Under a vacuum vessel hangs a lift whose 37 mm shaft enters through the floor. You are to design the flange that carries the whole lift and closes the vessel round the shaft.

Take the shaft's axis and the vessel's flat underside as datum.

- The vessel has a 40 mm bore, and M8 threads at x ±50, y ±40 mm.
- A stainless bellows, 39 mm inside and 59 mm outside, surrounds the shaft below the flange. Its upper ring must be joined to the flange vacuum-tight.
- Two 16 mm guide rods hang from the flange at x ±78 mm, y 0. Each has an M8 thread in its upper end. At their lower ends they hold the drive.

The drive can push with 3,500 N at most, which pulls each rod down with 1,750 N. The vessel is pumped to 1e-7 mbar, and the flange must come off for service. Each machine has two lifts, so we need 24 a year.

This flange is welded on one side and sealed on the other. I chose 304L because it welds cleanly to a stainless bellows, and milled it from plate, 190 x 104 x 16 mm.

The 39 mm bore matches the bellows and clears the shaft by 1 mm all round. In the upper face lies a groove for a 3.5 mm O-ring on a 60 mm circle. It is 2.7 mm deep, which squeezes the cord by 23%.

The rods' screws enter from above, where the flange meets the vessel. Their heads therefore sink into 15 mm counterbores 9 mm deep, and 7 mm of metal remains beneath them. Four 9 mm holes take the screws into the vessel.

A rod pulls 28 mm outside those screws: 1,750 x 28 = 49,000 N mm. In the middle, bore and groove leave 56 mm of width, so the stress is at most 49,000 / (56 x 16² / 6) = 21 MPa.

The part in FreeCAD (millimetres):

```python
"""Lift flange."""

import FreeCAD as App
import Part
from FreeCAD import Vector

LIFT_SEAL = (60, 3.5)
GROOVE_WIDE, GROOVE_DEEP = 1.3, 0.77  # in cords
LIFT_PLATE = 16
BELLOWS = (59, 39, 160)
GUIDE_AT = [(-78, 0), (78, 0)]
LIFT_HOLES = (100, 80)
CENTRE = [(0, 0)]


def corners(wide, long):
    return [(u * wide / 2, v * long / 2) for u in (-1, 1) for v in (-1, 1)]


def drill(shape, d, a, b, at=CENTRE):
    return shape.cut([Part.makeCylinder(d / 2, b - a, Vector(x, y, a)) for x, y in at])


def pad(wide, long, radius, a, b):
    """A rectangle with round corners."""
    box = Part.makeBox(wide, long, b - a, Vector(-wide / 2, -long / 2, a))
    upright = [e for e in box.Edges if e.BoundBox.ZLength > (b - a) / 2]
    return box.makeFillet(radius, upright)


def seal_groove(shape, seal, face, into):
    """The groove for a seal in the face at that height; into is the side on which the metal lies. The ring hugs the inner wall."""
    size, cord = seal
    base, direction = Vector(0, 0, face), Vector(0, 0, into)
    deep = GROOVE_DEEP * cord
    outer = Part.makeCylinder((size + (2 * GROOVE_WIDE - 1) * cord) / 2, deep, base, direction)
    inner = Part.makeCylinder((size - cord) / 2, deep, base, direction)
    return shape.cut(outer.cut(inner))


part = pad(190, 104, 10, -LIFT_PLATE, 0)
part = drill(part, BELLOWS[1], -LIFT_PLATE, 0)
part = seal_groove(part, LIFT_SEAL, 0, -1)
part = drill(part, 9, -LIFT_PLATE, 0, corners(*LIFT_HOLES) + GUIDE_AT)
part = drill(part, 15, -9, 0, GUIDE_AT)

result = part.removeSplitter()
Part.show(result)
```
